Seal the joint between a wheel's bearing housing and the chassis wall of a small robot.

From the axle's centre: the housing's flange is 104 mm in diameter, cut flat top and bottom to 68 high. The 3 mm sheet wall has a square window, 62 x 62, that the gearbox passes through. Four M6 screws on 80 (level) x 40 (upright) pull the flange to the wall.

The joint carries the wheel. The floor pushes the wheel up with 100 N, 71 mm outside the joint, and in turns sideways with 80 N, 105 mm below the axle. If the seal gives, the wheel leans and the screws come loose. Splash water outside, some grease inside. 400 a year.

The load rules out rubber and foam. Weight and side force together put up to 100 x 0.071 + 80 x 0.105 = 15.5 N m on the joint, and a soft layer would yield under it and cost the screws their preload. Hard gasket paper, proof against oil and water, is stiff enough to stay in a structural joint. At 0.8 mm it still fills small faults in a coated sheet wall.

The outline follows the flange: 104 across, with flats 68 apart. The 62 mm square window matches the wall's, with 3 mm corners, so nothing hangs in the gearbox's way. That leaves 3 mm of paper above and below the window, which is the narrowest part of the seal. Four 6.6 mm holes take the screws, with over 5 mm of paper between each and the window.

It is laser cut. The shape is the same both ways round, so it can't be fitted wrongly.

The model, in build123d:

```python
"""Housing gasket."""

from build123d import *

CLEAR = {3: 3.4, 4: 4.5, 5: 5.5, 6: 6.6}
JOINTING_T = 0.8  # hard gasket paper, for a joint that carries load
HOUSING_FLANGE_D = 104
HOUSING_FLATS = 68
HOUSING_SCREW_PITCH = (80, 40)
GEARBOX_SIDE = 60
TUB_T = 3
TUB_WINDOW = GEARBOX_SIDE + 2

with BuildPart() as gasket:
    with BuildSketch():
        Circle(HOUSING_FLANGE_D / 2)
        Rectangle(HOUSING_FLANGE_D, HOUSING_FLATS, mode=Mode.INTERSECT)
        RectangleRounded(TUB_WINDOW, TUB_WINDOW, TUB_T, mode=Mode.SUBTRACT)
        with GridLocations(*HOUSING_SCREW_PITCH, 2, 2):
            Circle(CLEAR[6] / 2, mode=Mode.SUBTRACT)
    extrude(amount=JOINTING_T)

result = gasket.part
```
